The part closes the front of an oil-filled gear case and holds the pinion that drives a level crown gear.

Datum: the centre of the carrier's joint face, which a 0.5 mm gasket parts from the case; lengths run outward.
- Case: bore Ø180, seat Ø228, eight M10 threads on a 204 mm circle, the first 16° above horizontal on the right.
- Pinion axis: square to the face, 27 mm to the right and 13 mm below the datum.
- Its 30206 cup (Ø62) rests against a shoulder at 52.25 mm, its 30205 cup (Ø52) against one at 126.25 mm. A 52 × 8 mm shaft seal ends at 158 mm.
- The Ø160 crown gear lies level, with its axis 45.5 mm behind the face, and stands 34.5 mm out through the opening. It reaches from 2 to 29 mm above the datum.
- Belts pull sideways with 800 N at 204.5 mm. The gears draw the pinion in with 1.7 kN.
- Splashed oil must reach both bearings.
- A pulley begins at 182.5 mm.

1,000 a year.

A bell over the crown, an off-centre nose and an inner oil way make a shape for casting. Grey iron in sand, round one core, gives all of it. Joint face, pilot and both cup seats are then machined in one set-up, so the pinion stands true to the case.

The flange is Ø226 and 9 mm thick, with a 4 mm pilot. The bell has a 6 mm wall and clears the crown by 3.5 mm. The belt pull loads the outer bearing with 800 × 161/91 = 1.4 kN and the inner one with 0.6 kN.

A cored channel, 36 mm wide, leads oil from the bell past the inner bearing to the space between the two. The hump over it lies in the plane of the belt pull and braces the nose there. An upright rib braces the nose against the vertical push of the gears. Both seats stop at shoulders, and the outer one is bored through to the end so that the seal shares it. Each bolt has a Ø25 spot face.

CAD program (CadQuery, mm):

```python
"""Pinion carrier, drawn lying on its joint face: z runs outward from the case, and y is up when it is fitted."""

import math

import cadquery as cq

OFFSET = 27
DROP = 13
CARRIER_D, CARRIER_T, CARRIER_PCD, CARRIER_BOLTS, CARRIER_TURN, CARRIER_PILOT = 226, 9, 204, 8, 16, 180
DOME_R, DOME_H, DOME_WALL, NOSE_L, SPOT_D, SPOT_Z = 90, 44, 6, 158, 25, 7.4
RIDGES = ((-67, 48, 100), (77, 60, 64))  # place, height and radius; the right one keeps a wall behind a bolt's spot face
HUMP_W, HUMP_L, HUMP_DRAFT, HUMP_EDGE, CHEEK_W, CHEEK_H, CHEEK_OUT = 60, 118, 2.5, 5, 52, 31, 97
PILOT_H = 4
PILOT_PLAY = 0.04
HEAD_BEARING = (30, 62, 17.25, 16, 14)
TAIL_BEARING = (25, 52, 16.25, 15, 13)
HEAD_AT = 35
TAIL_AT = 142.5
SNUG = 0.012


def outline(*corners):
    """A closed sketch through corners (u, v) or (u, v, radius)."""
    points = [c[:2] for c in corners]
    sketch = cq.Sketch().polygon(points + points[:1])
    for u, v, *radius in corners:
        if radius:
            corner = cq.selectors.NearestToPointSelector((u, v, 0))
            sketch = sketch.reset().vertices(corner).fillet(radius[0])
    return sketch.reset()


def turned(sketch, x=0, y=0):
    """A sketch of radius and height, turned about the line along z at x and y."""
    return cq.Workplane("XZ", origin=(x, y, 0)).placeSketch(sketch).revolve(360, (0, 0, 0), (0, 1, 0))


def blend(body, feature, radius, *ends):
    """Joins a feature to the body and fillets the corners where they meet, but for those in its flat ends at these heights."""
    joined = body.union(feature)
    old = body.edges().vals() + feature.edges().vals()
    new = cq.Compound.makeCompound(joined.edges().vals()).cut(*old).Edges()
    corners = [edge for edge in new if all(abs(edge.Center().z - z) > 0.01 for z in ends)]
    return joined.newObject(corners).fillet(radius)


def dome(inset, start):
    """The carrier's bell over the crown gear."""
    r, top = DOME_R - inset, DOME_H - inset
    return turned(outline((0, start), (r, start), (r - 1.5, 22 - inset / 2, 14 - inset), (58 - inset / 3, top, 40 - inset), (0, top)))


HEAD_SEAT, TAIL_SEAT = HEAD_AT + HEAD_BEARING[2], TAIL_AT - TAIL_BEARING[2]


def carrier_rib():
    """The upright rib from the flange to the nose, toward which it thins."""
    x, foot = OFFSET - 12, CARRIER_T - 1
    side = outline((-101, foot), (101, foot), (99, 16, 3), (62, 52, 40), (34 - DROP, 112), (-34 - DROP, 112), (-72, 48, 40), (-99, 16, 3))
    front = outline((x - 4.5, 0), (x + 4.5, 0), (x + 2, 120), (x - 2, 120))
    return (
        cq.Workplane("YZ", origin=(x - 6, 0, 0)).placeSketch(side).extrude(12)
        .intersect(cq.Workplane("XZ", origin=(0, CARRIER_D / 2, 0)).placeSketch(front).extrude(CARRIER_D))
    )


def carrier_ridge(x, height, radius):
    """An arch over one side of the bell, which runs out on the flange in two points."""
    centre = height - radius
    profile = outline((x - 12, 2 * centre), (x + 12, 2 * centre), (x + 2.2, centre - radius, 2), (x - 2.2, centre - radius, 2))
    above = cq.Workplane("XY", origin=(0, 0, CARRIER_T - 1)).box(2 * CARRIER_D, 2 * CARRIER_D, CARRIER_D, centered=(True, True, False))
    return cq.Workplane("XZ").placeSketch(profile).revolve(360, (0, centre, 0), (1, centre, 0)).intersect(above)


def carrier_hump():
    """The flat-sided hump over the oil channel, from the bell to the nose."""
    half, lean = HUMP_W / 2, HUMP_L * math.tan(math.radians(HUMP_DRAFT))
    side = outline((-72, 16), (-40, 86, 60), (4, HUMP_L), (OFFSET, HUMP_L), (OFFSET, 16))
    end = outline((-DROP - half, 0), (half - DROP, 0), (half - DROP - lean, HUMP_L), (lean - half - DROP, HUMP_L))
    return (
        cq.Workplane("XZ", origin=(0, half - DROP, 0)).placeSketch(side).extrude(HUMP_W)
        .intersect(cq.Workplane("YZ", origin=(-DOME_R, 0, 0)).placeSketch(end).extrude(2 * DOME_R))
        .edges("not |Y").filter(lambda edge: edge.Center().x < 0 and edge.Center().z > 17)
        .fillet(HUMP_EDGE)
    )


def carrier_cheek():
    """The swelling of the bell outside the left arch."""
    return (
        cq.Workplane("XY", origin=(-(CHEEK_OUT + 40) / 2, 0, 1))
        .placeSketch(cq.Sketch().rect(CHEEK_OUT - 40, CHEEK_W).vertices().fillet(18).reset())
        .extrude(CHEEK_H - 1, taper=5)
        .edges(">Z").fillet(13)
    )


def carrier_body():
    """The carrier's outside, as cast."""
    nose = turned(outline((0, 26), (41, 26), (38.5, 62, 60), (36, NOSE_L), (0, NOSE_L)), OFFSET, -DROP)
    body = blend(dome(0, 1), nose, 10)
    for swelling in (carrier_hump(), carrier_cheek()):
        body = blend(body, swelling, 6, 1)
    flange = turned(outline((0, 0), (CARRIER_D / 2, 0), (CARRIER_D / 2 - 0.3, CARRIER_T, 1), (0, CARRIER_T)))
    body = blend(body, flange, 5)
    for rib, radius in zip((*[carrier_ridge(*ridge) for ridge in RIDGES], carrier_rib()), (3, 2, 3)):
        body = blend(body, rib, radius)
    return body


def carrier_room():
    """The room under the bell, and the channel that takes oil round the head bearing to the tail bearing."""
    channel = outline((-58, 22), (-11, 22), (-11, 59, 4), (12, 60, 8), (12, 104, 8), (-3, 104, 10), (-34.5, 81, 53), (-58, 30, 8))
    return (
        cq.Workplane("XZ", origin=(0, 18 - DROP, 0)).placeSketch(channel).extrude(36)
        .edges("not |Y").filter(lambda edge: edge.Center().z > 23)
        .fillet(5)
        .union(dome(DOME_WALL, -10))
    )


head, tail, pilot = HEAD_BEARING[1] / 2 - SNUG, TAIL_BEARING[1] / 2 - SNUG, CARRIER_PILOT / 2 - PILOT_PLAY

# Cup seats 62 and 52 N7, the outer one shared with the seal; cored between them
bore = turned(
    outline((0, 20), (head, 20), (head, HEAD_SEAT), (head - 4, HEAD_SEAT), (tail - 3.5, TAIL_SEAT),
            (tail, TAIL_SEAT), (tail, NOSE_L - 0.8), (tail + 0.8, NOSE_L), (0, NOSE_L)),
    OFFSET, -DROP,
)

result = (
    carrier_body()
    .union(turned(outline((0, -PILOT_H), (pilot - 1, -PILOT_H), (pilot, 1 - PILOT_H), (pilot, 0), (0, 0))))
    .cut(carrier_room())
    .cut(bore)
    .copyWorkplane(cq.Workplane("XY", origin=(0, 0, NOSE_L)))
    .polarArray(CARRIER_PCD / 2, CARRIER_TURN, 360, CARRIER_BOLTS)
    .cboreHole(11, SPOT_D, NOSE_L - SPOT_Z)
)
```
